This upper body joins a pool robot's hood to its two side carriers. Datum: floor, midway between the axles; x across, y forward, z up, in mm.
- Carriers: from x ±150.5 outward, shrouds of radius 74.3 about y ±105, z 90. Their sockets, 8.9 wide at the end, stop at x ±160, y ±105, z 146; 3.5 screws enter from outside. A 21.7 pilot passes inward at y 0, z 90.
- Hull below: 298 wide, front wall's outside at y 72, top at z 90. Two things in it stand up through this part: a basket, 270 wide from y -151 to -48.6, which lifts out upward, and a pump unit, 263.2 wide from y -46.6 to 66.6.
- Hood: rests on an arch of radius 460, crown z 194. Two 3.5 screws at x ±50, y 77.5, seat z 189.6, each pull up with 105 N.
- Lid latch: plate from y -162 to -159.5, window 21.6 wide, lower edge z 127.5. Fingers must reach it from behind, under the lid's tab, which hangs at y -177 down to z 122, 80 wide there and 120 at z 166.
- Float: 251.6 × 63.6 × 13, centred at y 118, holes at x ±60, y 95; must drain.
- Brush: radius 63.7 about y 141.5, z 62.
- Chlorinated water; 10,000 a year.

Deck, skirt, float tray and latch catch come out of one mould, in ABS, with 3 mm outer walls. The deck follows the hood's arch, so the hood rests along its foot.

Each hood screw enters an 8.2 mm boss with a pilot hole 14 mm deep. With 8 mm of thread engaged, 105 N gives 105 / (π × 3.5 × 8) = 1.2 MPa. A rib stiffens each boss.

Four 8.6 mm pilots enter the carriers' sockets and carry the lift in shear. The deck dips over each, so that a slide can form it. The side arches clear the shrouds by 0.5 mm, and the front is open up to z 128, just above the brush, but for six small tabs.

The tray is 251 mm wide inside, which grips the float, and has two 4 mm drains under the float's holes. At the rear, a recess 62 mm wide at its foot admits fingers. The catch there is 20 mm wide and reaches y -162.6, right through the latch's plate.

The part in FreeCAD (millimetres):

```python
"""Rim. Upper hull: arched deck and skirt, the walls of the wet bay, the float tray with two drains, the finger recess and its catch."""

import FreeCAD as App
import Part
from FreeCAD import Vector
from math import acos, radians, sin, sqrt, tan

WALL, RIB = 3, 1.8
BOSS_D = 7.6
PILOT_D = 2.8
SIDES = (1, -1)
WHEEL_D = 180
AXLE_Y = 105
AXLE_Z = WHEEL_D / 2
SHROUD_R = 74.3
MOUNT_X = 160
RIM_MOUNTS = [(AXLE_Y, 56), (-AXLE_Y, 56)]
TUB_PILOT_HOLE = 22.6
HULL_X = 149
HULL_FRONT = 72
RIM_FOOT, RIM_HEAD, RIM_HEAD_Z = (178, 179, 169, 16), (173, 160, 164.5, 6.1), 200
DECK_TOP, DECK_R, LIP_H, BAND_Z, BAND_TAB_X = 194, 460, 9, 128, 124
RECESS_Z, RECESS_Y, RECESS_W, RECESS_SLOPE = 101, -157, 62, 0.485
DIP_Z, DECK_VENT = 171, (110, 78)
TRAY = (256, 68)
TRAY_Y = 118
TRAY_Z = 143
TRAY_WALL = 2.5
TRAY_DRAINS, TRAY_DRAIN_D = [(s * 60, TRAY_Y - 23) for s in SIDES], 4
HOOD_FOOT, HOOD_HEAD, HOOD_Z = (188, 168.5, 168.5, 7.8), (149.5, 147, 147, 2.9), (150, 272)
ARCH_TOP = 264
ARCH_R = 221
SHOULDER_R = 10
PANEL_T = 2.2
LEDGE_T = 2.2
POCKET_Z = 192
POCKET_WALL = 2.4
HOOD_SCREW = (50, 77.5)
HOOD_SCREWS = [(s * HOOD_SCREW[0], HOOD_SCREW[1]) for s in SIDES]
LATCH = (-161.5, 156)
CATCH_Z = 128
CATCH_W = 20


def lean(height, draft=1.0):
    return abs(height) * tan(radians(draft))


def post(d, z0, z1, draft=0.6, at=(0, 0)):
    """A round post or hole along z: d across at z0, narrower at z1 by its draft."""
    base, direction = Vector(at[0], at[1], z0), Vector(0, 0, 1 if z1 > z0 else -1)
    if not draft:
        return Part.makeCylinder(d / 2, abs(z1 - z0), base, direction)
    return Part.makeCone(d / 2, d / 2 - lean(z1 - z0, draft), abs(z1 - z0), base, direction)


def pilot(z0, z1, at=(0, 0), d=PILOT_D):
    """The cored hole for a thread-forming screw that enters at z0."""
    return post(d, z0, z1, 0.5, at)


def outline(corners, z=0):
    """A closed level wire at height z through corners (x, y) or (x, y, radius)."""
    ends = []
    for before, here, after in zip(corners[-1:] + corners[:-1], corners, corners[1:] + corners[:1]):
        p, r = Vector(here[0], here[1], z), here[2] if len(here) > 2 else 0
        if not r:
            ends.append((p, None, p))
            continue
        a = (Vector(before[0], before[1], z) - p).normalize()
        b = (Vector(after[0], after[1], z) - p).normalize()
        half = acos(a.dot(b)) / 2
        ends.append((p + a * (r / tan(half)), p + (a + b).normalize() * (r / sin(half) - r), p + b * (r / tan(half))))
    edges = []
    for (start, middle, end), following in zip(ends, ends[1:] + ends[:1]):
        if middle is not None:
            edges.append(Part.Arc(start, middle, end).toShape())
        if (following[0] - end).Length > 1e-6:
            edges.append(Part.LineSegment(end, following[0]).toShape())
    return Part.Wire(edges)


def rectangle(w, l, r=0, at=(0, 0)):
    return [(at[0] + s * w / 2, at[1] + t * l / 2, r) for s, t in ((1, 1), (-1, 1), (-1, -1), (1, -1))]


def block(w, l, z0, z1, r=0, draft=0.6, at=(0, 0)):
    """A block, rib or pocket along z: w by l at z0, narrower at z1 by its draft (wider, if that is negative)."""
    less = lean(z1 - z0, draft)
    start = outline(rectangle(w, l, r, at), z0)
    end = outline(rectangle(w - 2 * less, l - 2 * less, r and r - less, at), z1)
    return Part.makeLoft([start, end], True, True)


def across(corners, x0=-250, x1=250):
    """A side profile (y, z) drawn out along x."""
    wire = Part.makePolygon([Vector(x0, y, z) for y, z in corners + corners[:1]])
    return Part.Face(wire).extrude(Vector(x1 - x0, 0, 0))


def along(corners, y0, y1):
    """An end profile (x, z) drawn out along y."""
    face = Part.Face(outline(corners))
    face.Placement = App.Placement(Vector(0, y0, 0), App.Rotation(Vector(1, 0, 0), 90))
    return face.extrude(Vector(0, y1 - y0, 0))


def roller(r, y, z, x0=-250, x1=250):
    cylinder = Part.makeCylinder(r, x1 - x0)
    cylinder.Placement = App.Placement(Vector(x0, y, z), App.Rotation(Vector(0, 1, 0), 90))
    return cylinder


def squircle(shape, z, grow=0.0):
    """A full oval (half width, rear, front, fullness) at height z. Fullness 2 is an ellipse."""
    half, rear, front, fullness = shape
    reach = 32 * 2 ** (-1 / fullness) - 16
    far = min(1, reach / 13)
    near = (reach - 10 * far) / 5
    quarter, edges = [(1, 0), (1, near), (1, far), (far, 1), (near, 1), (0, 1)], []
    for s, t in ((1, 1), (-1, 1), (-1, -1), (1, -1)):
        depth = (front if t > 0 else rear) + grow
        curve = Part.BezierCurve()
        curve.setPoles([Vector(s * u * (half + grow), t * v * depth, z) for u, v in quarter[::s * t]])
        edges.append(curve.toShape())
    return Part.Wire(edges)


def arch(inset=0.0):
    return roller(ARCH_R - inset, 0, ARCH_TOP - ARCH_R)


def deck(inset=0.0):
    return roller(DECK_R - inset, 0, DECK_TOP - DECK_R)


def deck_z(y):
    return DECK_TOP - DECK_R + sqrt(DECK_R ** 2 - y * y)


def side_mount(s, y, z, wall_x):
    """A pilot that enters the carrier, and the hole for its screw."""
    place = App.Placement(Vector(s * MOUNT_X, y, z), App.Rotation(Vector(0, 1, 0), s * 90)).toMatrix()
    return post(8.6, 0, wall_x - MOUNT_X, -2).transformed(place), pilot(0, -11.5).transformed(place)


def rim_body(inset):
    return Part.makeLoft([squircle(RIM_FOOT, AXLE_Z, -inset), squircle(RIM_HEAD, RIM_HEAD_Z, -inset)], True, True)


def recess(grow):
    """The finger recess under the lid's tab."""
    foot, top = RECESS_Z - grow, 175
    half = lambda z: RECESS_W / 2 + (z - RECESS_Z) * RECESS_SLOPE + 1.1 * grow
    ends = along([(half(foot), foot, 4 + grow), (half(top), top), (-half(top), top), (-half(foot), foot, 4 + grow)], -200, -140)
    return ends.common(across([(-200, foot), (RECESS_Y + grow, foot), (RECESS_Y + grow + lean(top - foot), top), (-200, top)]))


def tray(inset):
    return block(TRAY[0] - 2 * inset, TRAY[1] - 2 * inset, TRAY_Z + inset, DECK_TOP + 2, 8 - inset, -1, (0, TRAY_Y))


def well():
    return block(2 * (HULL_X - 2), 300, AXLE_Z, RIM_HEAD_Z, 0, 0.55, (0, HULL_FRONT - 2 - 150))


def fence():
    """It continues the recess's walls up to the lid, so that the pump draws little water past the basket there."""
    foot, half = deck_z(RECESS_Y) - 6, RECESS_W / 2 + (deck_z(RECESS_Y) - RECESS_Z) * RECESS_SLOPE
    walls = block(2 * half + 6, 40, foot, 215, 1, 0.55, (0, RECESS_Y - 15.9))
    walls = walls.cut(block(2 * half + 0.8, 40, foot, 215, 0, -0.55, (0, RECESS_Y - 18.7)))
    return walls.common(hood_body(WALL + 0.6, PANEL_T + LEDGE_T + 0.6)).cut(deck(1))


def rim_dips():
    return [(s * (HULL_X + 6), y) for s in SIDES for y, _ in RIM_MOUNTS]


def rim_openings():
    """The skirt is open over the brush, and under a lip at each side for the carrier."""
    arches = []
    for s in SIDES:
        x0, x1 = sorted((s * (HULL_X + 1.2), s * 200))
        arch_ = across([(-200, 80), (200, 80), (200, 134), (150, 134), (130, 200), (-130, 200), (-150, 134), (-200, 134)], x0, x1).common(deck(LIP_H))
        arches.append(arch_.fuse([roller(SHROUD_R + 0.5, t * AXLE_Y, AXLE_Z, x0, x1) for t in SIDES]))
    tabs = [block(w, 40, BAND_Z, BAND_Z - h, 0, 3, (s * BAND_TAB_X + aside, RIM_FOOT[2])) for s in SIDES for w, h, aside in ((16, 5, 0), (3, 4, -12.5), (3, 4, 12.5))]
    return [block(400, 200, AXLE_Z - 1, BAND_Z, 0, 0.55, (0, HULL_FRONT + 100)).cut(tabs), *arches]


def hood_body(inset, top_inset):
    body = Part.makeLoft([squircle(shape, z, -1.05 * inset) for shape, z in zip((HOOD_FOOT, HOOD_HEAD), HOOD_Z)], True, True)
    body = body.common(arch(top_inset))
    top = [f for f in body.Faces if isinstance(f.Surface, Part.Cylinder)][0]
    return body.makeFillet(SHOULDER_R - inset, top.Edges)


outer = rim_body(0).common(deck())
walls = block(2 * HULL_X, 420, AXLE_Z, RIM_HEAD_Z, 0, -0.55)
bay = block(2 * (HULL_X - 2), 200, AXLE_Z, RIM_HEAD_Z, 0, 0.55, (0, HULL_FRONT + 100))
room = rim_body(WALL).common(deck(WALL)).cut(recess(WALL))
rim = outer.cut(room.cut(walls.cut(well()).cut(bay)).cut(tray(0)))
opening = rim_body(WALL + 3.5).common(well()).common(block(400, 400, 150, RIM_HEAD_Z, 0, 0)).cut(recess(WALL))
rim = rim.cut([opening, recess(0), tray(TRAY_WALL)])
drains = [post(TRAY_DRAIN_D, TRAY_Z, TRAY_Z + TRAY_WALL, 0, at) for at in TRAY_DRAINS]
rim = rim.cut([*rim_openings(), roller(TUB_PILOT_HOLE / 2, 0, AXLE_Z), *drains])

# pilots for the carriers; the deck dips over each, so that a slide can form it
mounts = [side_mount(s, y, AXLE_Z + v, HULL_X - 1) for s in SIDES for y, v in RIM_MOUNTS]
dips = [block(12, 10, DIP_Z, DECK_TOP, 0, -1, at).common(deck(1)) for at in rim_dips()]
rim = rim.fuse([boss for boss, _ in mounts] + dips).removeSplitter()
rim = rim.cut([hole for _, hole in mounts] + [block(7, 6, DIP_Z + 2, DECK_TOP, 0, -1, at) for at in rim_dips()])

# bosses for the hood's screws, the latch's catch, and vents for the air over the brush
tip, root = LATCH[0] - 1.1, RECESS_Y + 1.5
catch_place = App.Placement(Vector(0, root, CATCH_Z + 1.4), App.Rotation(Vector(1, 0, 0), 90))
catch = block(CATCH_W, 2.6, 0, root - tip).transformed(catch_place.toMatrix())
ramps = [across([(tip, CATCH_Z + 2), (root, CATCH_Z + 2), (root, CATCH_Z + 10), (tip, CATCH_Z + 2.6)], x - 1, x + 1) for x in (-7, 7)]
seat, foot = POCKET_Z - POCKET_WALL, POCKET_Z - 19
rim = rim.fuse([post(BOSS_D + 0.6, seat, foot, 0.6, at) for at in HOOD_SCREWS] + [catch, *ramps, fence()]).removeSplitter()
rim = rim.fuse([block(RIB, 14, seat, foot + 2, 0, 0.6, at).common(deck(1)) for at in HOOD_SCREWS]).removeSplitter()
vents = [post(4, 175, DECK_TOP, 0, (s * DECK_VENT[0], DECK_VENT[1])) for s in SIDES]
rim = rim.cut([pilot(seat, foot + 2.5, at) for at in HOOD_SCREWS] + vents)

result = rim.removeSplitter()
Part.show(result)
```
